Lid for the dry motor can of a pool robot, 5 m under water, where 730 N presses on it. From the centre of the sealing face: the can has a 137.2 mm seal bore for a 132 × 3 O-ring, a 154 mm rim, and a prop from below 16 ahead. Ten clips hold the lid down on the rim, and snap in behind a bead on the lid, 1 mm high and 146 mm across inside. A notch in the rim, 6.4 mm wide and 18° behind left, takes a tab that sets the lid's angle. A 58 mm pump motor with a 33 mm neck, four M4 holes on 44 mm and a 54 × 2 O-ring hangs 30 behind; its impeller draws water in above the lid, where fingers must not reach; the drum round the impeller begins 28.7 above. A standard servo (holes 49.5 × 10) turns an 8 mm shaft 37.5 ahead, through an 8 × 19 × 7 seal, to a gear 32 above, with a 20 mm journal under it. An M13 cable socket sits 51 left, 6 ahead. A 68 × 72 × 1.6 mm circuit board stands upright 33 left. A duct rests 18 above, at 50 to each side, 18 and 42 behind. All wiring must be done before closing. 30,000 a year.

Since wiring comes before closing, pump, servo, socket and board all hang from this lid. It is one moulding in glass-filled PP, for stiffness under 730 N. The plate is 3.5 mm thick, with ribs 14 mm high on top, and it bears on the can's prop.

The spigot leaves a 2.3 mm gap for the big O-ring, a squeeze of 23%. A shoulder above pushes the ring fully home. The pump sits in a socket that squeezes its own ring by about 20%. The four pump screws lie inside that ring, so no screw leads from the water into the dry room.

A tower holds the steering shaft's seal and guides the gear's journal above it, so gear forces stay off the seal. Twenty vanes stand round the pump's inlet with gaps of up to 10 mm at their inner ends. Two slotted guides and one screw lug hold the board. Four posts carry the duct, two with pins and two with screw holes.

The part in CadQuery (millimetres):

```python
"""Motor lid. It carries the pump, the servo, the socket and the board, so that they are wired before the unit is closed.

The centre of the sealing face lies at (0, 58, 128); +x is left, -y is ahead and +z is up."""

from math import cos, hypot, radians, sin, tan
import cadquery as cq

RIB_DRAFT = 0.6
PILOT_D = 3.4
BOSS_D = 8.6
SMALL_PILOT_D = 2.4  # 2.9 thread-forming screws
WET_PLAY = 0.4
UNIT_Y, UNIT_R, UNIT_RIM_R, UNIT_WALL = 58, 69.5, 77, 3
UNIT_RIM_Z = 128
UNIT_LID_Z = 131.5
GLAND_R, GLAND_DEEP, SPIGOT_L = 68.6, 5.7, 9.5  # O-ring 132 x 3, squeezed across, between the lid's spigot and the housing
GLAND_W = 3.8  # between the gland's floor and the lid's shoulder
BEAD_R = 74
BEAD_H = 1
UNIT_KEY_ANGLE = 18
SEAL_D = 19
SEAL_H = 7
SEAL_PRESS = 0.2
MOTOR_SHAFT_D = 8
PUMP_Y = 88
PUMP_D = 58
PUMP_PCD = 44
PUMP_NECK_D = 33
PUMP_SOCKET_L = 9.5
GUARD_VANES = 20
GUARD_R = 37
GUARD_TOP_Z = 155.5
STEER_MODULE = 1.5
STEER_TEETH = 36
DIVERTER_TEETH = 54
STEER_GEAR_Z = 160
STEER_JOURNAL_D = 20
SERVO_Y = PUMP_Y - STEER_MODULE * (STEER_TEETH + DIVERTER_TEETH) / 2
SERVO_TAB_Z = 116
SERVO_HOLES = [(x - 10, y) for x in (-24.75, 24.75) for y in (-5, 5)]  # standard servo, holes 49.5 x 10
CONNECTOR_D = 13
CONNECTOR_FLAT = 5.8
SOCKET_AT = (51, 52)
BOARD_X, BOARD_Y, BOARD_Z, BOARD_L, BOARD_H, BOARD_T = 33, 70, 74, 68, 72, 1.6
BOARD_SCREW, BOARD_GUIDE_Z = (-10, 31), 70
PINNED_LEGS, SCREWED_LEGS, LEG_SEAT_Z = [(-50, 76), (50, 76)], [(-50, 100), (50, 100)], 146
MANIFOLD_LEGS = PINNED_LEGS + SCREWED_LEGS

centre, pump, steering, under, top = (0, UNIT_Y), (0, PUMP_Y), (0, SERVO_Y), UNIT_RIM_Z, UNIT_LID_Z
pilot, board_top, servo = UNIT_R - UNIT_WALL - 0.25, BOARD_Z + BOARD_H / 2, [(x, y + SERVO_Y) for x, y in SERVO_HOLES]
socket_r, socket_z, tower_z, journal_r = PUMP_D / 2 + WET_PLAY / 2, under - PUMP_SOCKET_L, STEER_GEAR_Z - 1, STEER_JOURNAL_D / 2 + 0.1
board_x, lug_y, lug_z = BOARD_X + BOARD_T / 2, BOARD_Y + BOARD_SCREW[0], BOARD_Z + BOARD_SCREW[1]
shoulder_z = under - GLAND_DEEP + GLAND_W


def slope(angle):
    return tan(radians(angle))


def polar(r, angle, centre=(0, 0)):
    return (centre[0] + r * cos(radians(angle)), centre[1] + r * sin(radians(angle)))


def post(at, z0, z1, d, draft=RIB_DRAFT):
    """A round boss or core pin, d across at its start and narrowing by its draft."""
    height = abs(z1 - z0)
    way = cq.Vector(0, 0, 1 if z1 > z0 else -1)
    return cq.Solid.makeCone(d / 2, d / 2 - height * slope(draft), height, cq.Vector(*at, z0), way)


def turned(section, at=(0, 0)):
    """A section of (r, z) points revolved about an upright axis."""
    return cq.Workplane("XZ", origin=(*at, 0)).polyline(section).close().revolve(360, (0, 0, 0), (0, 1, 0))


def prism(length, width, z0, z1, at, draft=RIB_DRAFT, way=(1, 0)):
    """A rectangle drawn at z0 and extruded to z1, narrowing by its draft."""
    less = 2 * abs(z1 - z0) * slope(draft)
    return (
        cq.Workplane(cq.Plane((*at, z0), (*way, 0), (0, 0, 1)))
        .rect(length, width)
        .workplane(offset=z1 - z0)
        .rect(length - less, width - less)
        .loft(ruled=True)
    )


def rib(a, b, z0, z1, thick):
    """A drafted rib from a to b, with its root at z0."""
    way = (b[0] - a[0], b[1] - a[1])
    return prism(hypot(*way), thick, z0, z1, ((a[0] + b[0]) / 2, (a[1] + b[1]) / 2), way=way)


def through(points, d):
    """Straight holes through the lid's plate."""
    return cq.Workplane("XY", origin=(0, 0, under - 1)).pushPoints(points).circle(d / 2).extrude(top - under + 2)


def with_radius(*radii):
    return lambda e: any(abs(e.radius() - r) < 0.01 for r in radii)


def at_level(z, at, reach):
    """Picks the edges whose middles lie at height z, within reach of an upright axis."""
    def where(edge):
        p = edge.positionAt(0.5)
        return abs(p.z - z) < 0.01 and hypot(p.x - at[0], p.y - at[1]) < reach
    return where


def lid_key():
    """The tab that clocks the motor lid in a notch of the housing's rim."""
    return (
        cq.Workplane("XY", origin=(0, UNIT_Y, UNIT_RIM_Z - 2))
        .transformed(rotate=(0, 0, UNIT_KEY_ANGLE))
        .center(UNIT_RIM_R - 1.2, 0)
        .rect(2, 6)
        .extrude(3)
    )


def seal_seat(at, z):
    """The bore for a shaft seal."""
    r = (SEAL_D - SEAL_PRESS) / 2
    return turned([(0, z), (r, z), (r, z + SEAL_H - 0.6), (r + 0.4, z + SEAL_H), (0, z + SEAL_H)], at)


def pump_screws():
    return [polar(PUMP_PCD / 2, 45 + 90 * k, pump) for k in range(4)]


def board_pin():
    """The pilot hole for the board's screw."""
    start = BOARD_X - 7
    return cq.Workplane("YZ", origin=(start, lug_y, lug_z)).circle(SMALL_PILOT_D / 2).extrude(UNIT_RIM_R + 20 - start)


# a shoulder on the spigot pushes the O-ring past the housing's lead-in, and keeps it there
lid = (
    turned([(0, under), (pilot - 2.2, under), (pilot - 2.1, under - SPIGOT_L), (pilot - 0.9, under - SPIGOT_L),
            (pilot, under - SPIGOT_L + 3), (pilot + 0.05, shoulder_z), (GLAND_R - 0.2, shoulder_z), (GLAND_R - 0.15, under),
            (UNIT_RIM_R, under), (UNIT_RIM_R - 0.05, top), (BEAD_R + 2.4, top), (BEAD_R + 0.6, top + BEAD_H),
            (BEAD_R - 1, top + BEAD_H), (BEAD_R - 1, top), (0, top)], centre)
    .edges("%CIRCLE").filter(with_radius(pilot - 2.2)).fillet(0.6)
    .edges("%CIRCLE").filter(with_radius(pilot + 0.05, GLAND_R - 0.15)).fillet(0.3)
    .union(lid_key())
)
for at in MANIFOLD_LEGS:
    lid = lid.union(post(at, top - 1, LEG_SEAT_Z, BOSS_D))
for at in PINNED_LEGS:
    lid = lid.union(post(at, LEG_SEAT_Z, LEG_SEAT_Z + 4, 4.3, 2))
for at in servo:
    lid = lid.union(post(at, under + 1, SERVO_TAB_Z, 6.4))

# the pump's socket, and a tower that holds the steering shaft's seal and carries the steering gear's journal
lid = lid.union(turned([(socket_r, under + 1), (socket_r, under), (socket_r + 0.08, socket_z + 2), (socket_r + 0.8, socket_z),
                        (socket_r + 2.6, socket_z), (socket_r + 2.7, under + 1)], pump))
lid = lid.edges().filter(at_level(under, pump, socket_r + 3)).fillet(0.7)
lid = lid.union(post(steering, tower_z, top - 1, STEER_JOURNAL_D + 4.6, -RIB_DRAFT))
for a, b in (((-62, 38), (62, 38)), ((0, SERVO_Y + 11.5), (0, PUMP_Y - PUMP_NECK_D / 2 - 3)), ((0, -8), (0, SERVO_Y - 11.5))):
    lid = lid.union(rib(a, b, top - 1, top + 14, 2.4))

# two slotted guides for the board, and a lug with a stop for its edge and a hole for its screw
for s in (-1, 1):
    lid = lid.union(prism(7, 6.8, under + 1, BOARD_GUIDE_Z, (board_x, BOARD_Y + s * (BOARD_L / 2 + 0.5))))
lid = lid.cut(prism(BOARD_T + 0.1, BOARD_L + 0.3, under, BOARD_GUIDE_Z - 1, (board_x, BOARD_Y), -RIB_DRAFT))
lug_h = under + 1 - (lug_z - 3.5)
lug_less = lug_h * slope(RIB_DRAFT)
lug_root = cq.Sketch().rect(7, 6.4).vertices().fillet(1)
lug_end = cq.Sketch().rect(7 - 2 * lug_less, 6.4 - 2 * lug_less).vertices().fillet(1 - lug_less)
lug = (
    cq.Workplane("XY", origin=(BOARD_X - 3.3, lug_y, under + 1))
    .placeSketch(lug_root, lug_end.moved(cq.Location(cq.Vector(0, 0, -lug_h))))
    .loft(ruled=True)
)
lid = (
    lid.union(lug)
    .union(rib((BOARD_X - 1, lug_y), (BOARD_X + 3, lug_y), under + 1, board_top + 0.1, 2.4))
    .cut(board_pin())
)

# vanes round the pump's inlet, which keep fingers from the impeller
for k in range(GUARD_VANES):
    a, b = (polar(r, k * 360 / GUARD_VANES, pump) for r in (GUARD_R, GUARD_R + 5))
    lid = lid.union(rib(a, b, top - 1, GUARD_TOP_Z, 2.2))
lid = lid.edges().filter(at_level(top, centre, BEAD_R - 2)).fillet(0.6)

lid = (
    lid.cut(seal_seat(steering, top))
    .cut(through([steering], MOTOR_SHAFT_D + 0.4))
    .cut(through([pump], PUMP_NECK_D + 0.6))
    .cut(turned([(0, top + SEAL_H), (journal_r - 0.22, top + SEAL_H), (journal_r, tower_z - 0.6),
                 (journal_r + 0.6, tower_z), (0, tower_z)], steering))
    .cut(prism(8, 3, top + SEAL_H, tower_z + 1, (journal_r + 1, SERVO_Y), -RIB_DRAFT))
    .cut(through(pump_screws(), 4.3))
    .cut(post((BOARD_X - 3.3, lug_y), top + 1, lug_z + 4, 3.2))
)
for at in SCREWED_LEGS:
    lid = lid.cut(post(at, LEG_SEAT_Z + 1, top, PILOT_D))
for at in PINNED_LEGS:
    lid = lid.cut(post(at, under - 1, LEG_SEAT_Z - 3, PILOT_D))
for at in servo:
    lid = lid.cut(post(at, SERVO_TAB_Z - 1, under - 2, SMALL_PILOT_D))

# a flat in the socket's hole keeps it from turning
flat = (
    cq.Workplane("XY", origin=(SOCKET_AT[0] - CONNECTOR_FLAT - 0.1, SOCKET_AT[1], under - 1))
    .box(2 * CONNECTOR_D, 2 * CONNECTOR_D, top - under + 2, centered=(False, True, False))
)
lid = lid.cut(through([SOCKET_AT], CONNECTOR_D + 0.2).intersect(flat))

result = lid
```
